Two of these per machine turn a hitch's lift shaft into a pull on the lift rods; that makes 120 a year.

Datum: the shaft's axis and the middle of the arm's seat on it. The seat is 50 mm long between the bearing and a 62 mm end washer. The shaft has involute splines, module 2, 28 teeth, pressure angle 20 degrees, 60 mm over the tips, with one tooth pointing at the rod's pin. Inboard of them is an 18 mm relief of 50.8 mm diameter, with a 2 mm fillet at the shoulder. The rod's pin, 19 mm, lies parallel to the shaft, 240 mm away and 54.5 mm further outboard. Its fork is 36 mm wide inside and 80 mm deep from the pin.

The arm swings through 79 degrees. With the relief valve blowing, each rod pulls 15.4 kN at right angles to the arm; if the implement hangs on one side, one arm takes 31 kN. Mud, rain, occasional knocks.

The offset eye makes a flat plate awkward: it would need a joggle or welded bosses where the stress is high. A casting blends the hub, a curved shank and the eye in one piece.

Sixty millimetres out the shank is 52 mm deep and 35 mm thick. There 15.4 kN x 180 mm gives 2,770 N m, about 300 MPa taken as an ellipse. With the whole load on one arm that doubles, beyond S355. So I use 42CrMo4, quenched and tempered, and its yield must be checked above 650 MPa, since the eye's offset adds torsion. The shank tapers to 32 x 25 mm at the eye as the moment falls.

The hub is 80 mm in diameter and 50 mm long, broached to the shaft's splines. A recess 56 mm wide and 2 mm deep in its inner face clears the fillet and leads it on. The eye is 50 mm in diameter and 35 mm wide, 1 mm less than the fork, with a 19.5 mm hole. Only the bosses are machined.

The model, in CadQuery:

```python
"""Lift arm. With stock, as cast."""

from math import acos, atan2, cos, degrees, hypot, pi, radians, sin, sqrt, tan
import cadquery as cq


def polar(radius, angle, centre=(0, 0)):
    return centre[0] + radius * cos(radians(angle)), centre[1] + radius * sin(radians(angle))


def bolt_circle(diameter, count, start=0, centre=(0, 0)):
    return [polar(diameter / 2, start + 360 * k / count, centre) for k in range(count)]


TOWER_X = 130
EYE_GAP = 36
ROD_X = 240
ROD_EYE = (50, EYE_GAP - 1)
ROD_PIN_HOLE = 19.5
ARM_L = 240
ARM_HUB = (80, 50)
LIFT_SPLINES = 28
ARM_RECESS = (56, 2)
LIFT_BEARING_X, LIFT_BEARING_L = TOWER_X - 10, 40
HUB_X = LIFT_BEARING_X + LIFT_BEARING_L + 0.5
ARM_X = HUB_X + ARM_HUB[1] / 2
ARM_SPLAY = ROD_X - ARM_X
ARM_SECTIONS = [(20, 0, 36, 58), (60, 4, 35, 52), (120, 28, 34, 44), (180, 51, 28, 36), (ARM_L - 10, ARM_SPLAY, 25, 32)]
ARM_BOSSES = [(0, 0, *ARM_HUB), (ARM_L, ARM_SPLAY, *ROD_EYE)]  # along, outward, diameter, width
SPLINE_M = 2
SPLINE_PLAY = 0.12


def drill(diameter, depth, x=0, z=0):
    """A flat-ended hole's cylinder, upwards from z."""
    return cq.Workplane("XY", origin=(x, 0, z)).circle(diameter / 2).extrude(depth)


def oval(x, z, width, height):
    """A section that is a little fuller than an ellipse."""
    points = [(u * width * (1 + 0.1 * (k % 2)), v * height * (1 + 0.1 * (k % 2))) for k, (u, v) in enumerate(bolt_circle(1, 8))]
    return cq.Workplane("YZ", origin=(x, 0, z)).spline(points, periodic=True, parameters=list(range(9)), makeWire=True).val()


def lever(sections, bosses):
    """A rounded shank along +x that blends into bosses along z."""
    body = cq.Workplane(obj=cq.Solid.makeLoft([oval(x, z, depth, thickness) for x, z, thickness, depth in sections]))
    for x, z, diameter, width in bosses:
        body = body.union(cq.Workplane("XY", origin=(x, 0, z)).cylinder(2 * width, diameter / 2))
    # the rims where the shank meets the bosses, without the seam along the shank
    middle = (bosses[0][0] + bosses[-1][0]) / 2
    body = body.faces("%BSPLINE").edges().filter(lambda e: abs(e.Center().x - middle) > 50).fillet(3)
    for x, z, diameter, width in bosses:
        for side in (1, -1):
            waste = cq.Workplane("XY", origin=(x, 0, z + side * width / 2)).rect(diameter + 2, diameter + 2).extrude(side * (width / 2 + 1))
            body = body.cut(waste)
    return body


def tooth_flank(module, teeth, backlash, addendum=1):
    """(radius, half angle in degrees) up an involute tooth of 20 degrees, from the base circle, or a module below the pitch circle if that is higher, to the tip."""
    pitch = module * teeth / 2
    base, involute = pitch * cos(radians(20)), lambda angle: tan(angle) - angle
    start = max(base, pitch - module)
    radii = [start + (pitch + addendum * module - start) * f for f in (0, 0.1, 0.3, 0.6, 1)]
    return [(r, degrees((pi * module / 2 - backlash) / (2 * pitch) + involute(radians(20)) - involute(acos(base / r)))) for r in radii]


def spur_outline(module, teeth, backlash=0, addendum=1):
    """Teeth about the origin, with one on the x axis."""
    flank, root, step = tooth_flank(module, teeth, backlash, addendum), module * (teeth / 2 - 1.25), 360 / teeth
    pitch, corner = module * teeth / 2, pi * module / 4 + backlash / 2 - 1.25 * module * tan(radians(20))
    rolled = lambda run, blunt: (hypot(root, run), step / 2 - degrees((corner - blunt - run) / pitch + atan2(run, root)))  # the path of the hob's blunt corner
    foot, fillet_middle = rolled(0, 0.11 * module), rolled(0.55 * sqrt(flank[0][0] ** 2 - root**2), 0.03 * module)
    profile = cq.Workplane("XY")
    for k in range(teeth):
        up, down = ([polar(r, k * step + s * angle) for r, angle in (foot, fillet_middle, *flank)] for s in (-1, 1))
        profile = profile.lineTo(*up[0]) if k else profile.moveTo(*up[0])
        profile = (
            profile.threePointArc(up[1], up[2])
            .spline(up[3:], includeCurrent=True)
            .threePointArc(polar(flank[-1][0], k * step), down[-1])
            .spline(down[-2:1:-1], includeCurrent=True)
            .threePointArc(down[1], down[0])
        )
    return profile.close()


def spline_radii(teeth):
    """A shaft's radii over its splines and in the relief beside them, and the bore of its hub."""
    return [SPLINE_M * (teeth / 2 + rise) for rise in (1, -1.3, -0.9)]


def hub_splines(teeth):
    """The section of the broach for a hub."""
    return spur_outline(SPLINE_M, teeth, -SPLINE_PLAY, 1.1)


arm = (
    lever(ARM_SECTIONS, ARM_BOSSES)
    .cut(drill(2 * spline_radii(LIFT_SPLINES)[2], ARM_HUB[1], z=-ARM_HUB[1] / 2))
    .cut(drill(*ARM_RECESS, z=-ARM_HUB[1] / 2))
    .cut(hub_splines(LIFT_SPLINES).extrude(ARM_HUB[1] / 2, both=True))
    .cut(drill(ROD_PIN_HOLE, ROD_EYE[1], ARM_L, ARM_SPLAY - ROD_EYE[1] / 2))
)

result = arm
```
